The index finger of a prosthetic hand ends in a hard plastic tip, too slippery to hold a cup or pinch a coin. It needs a soft, skin-like cover that volunteers can pull off to reach the cord's knot and the joint pin underneath.

- The tip to be covered, measured from its joint's axis: a round body Ø15.8 from 10 mm onward, centred 0.3 mm to the palm's side of that axis. Its centreline turns by 26° at 23 mm, with that corner rounded to 18 mm radius, and ends 17 mm beyond the corner at the centre of a round end.
- Beyond the bend the radius shrinks by 0.025 mm per millimetre.
- A ring 0.3 mm high stands near the open end.
- Neighbouring finger: 20.6 mm away, centre to centre, and just as thick.
- Pinching and gripping forces of some 10 to 20 N; sweat and rain.
- It must stay on without glue.
- 350 a year.

The cover must grip the object and also the tip beneath it. Silicone does both, stands sweat, and stretches enough to be pulled off again. At a few hundred a year it is cast in a simple three-piece mould.

Inside, the sleeve follows the tip's curve but is 0.35 mm smaller in radius: 7.55 mm against 7.9 mm. That stretches it by 4 to 5 %, which holds it without glue, and the ring on the tip keeps it from creeping forward.

Outside, it is Ø18.4 as moulded, so the wall is 1.65 mm thick all round, including the end. Stretched on, it grows to about Ø19 and leaves about 1.6 mm to a neighbour of the same size. The open edge is rounded by 0.6 mm, so it does not catch on clothing.

The part in CadQuery (millimetres):

```python
"""Short sleeve."""

import math
import cadquery as cq

TIPS = {"long": (26, 19.5), "short": (23, 17), "thumb": (18, 9)}  # straight run, and run beyond the bend
TIP_CURL, TIP_BEND_R, TIP_R, TIP_Z, TIP_TAPER = 26, 18, 7.9, -0.3, 0.025
SLEEVE_X, SLEEVE_WALL, SLEEVE_GRIP = 10, 1.3, 0.7  # the bore is 4.4% under the tip


def tip_body(size, radius):
    """The curled, round-ended body of a tip, at the given radius."""
    straight, beyond = TIPS[size]
    lead = TIP_BEND_R * math.tan(math.radians(TIP_CURL / 2))
    end_radius = radius - TIP_TAPER * (beyond - lead)
    curl = math.radians(TIP_CURL)
    diagonal = end_radius * math.sqrt(0.5)

    run = (
        cq.Workplane("YZ", origin=(SLEEVE_X, 0, TIP_Z))
        .circle(radius)
        .extrude(straight - lead - SLEEVE_X)
    )
    bend = (
        cq.Workplane("YZ", origin=(straight - lead, 0, TIP_Z))
        .circle(radius)
        .revolve(TIP_CURL, (0, -TIP_BEND_R, 0), (1, -TIP_BEND_R, 0))
    )
    along_tip = cq.Plane(
        origin=(straight, 0, TIP_Z),
        xDir=(math.cos(curl), 0, -math.sin(curl)),
        normal=(0, -1, 0),
    )
    end = (
        cq.Workplane(along_tip)
        .moveTo(lead, 0)
        .lineTo(lead, radius)
        .lineTo(beyond, end_radius)
        .threePointArc((beyond + diagonal, diagonal), (beyond + end_radius, 0))
        .close()
        .revolve(360, (0, 0, 0), (1, 0, 0))
    )
    return run.union(bend).union(end)


def sleeve_outside(size):
    return tip_body(size, TIP_R + SLEEVE_WALL).faces("<X").edges().fillet(0.6)


def sleeve_inside(size):
    return tip_body(size, TIP_R - SLEEVE_GRIP / 2)


size = "short"

result = sleeve_outside(size).cut(sleeve_inside(size))
```
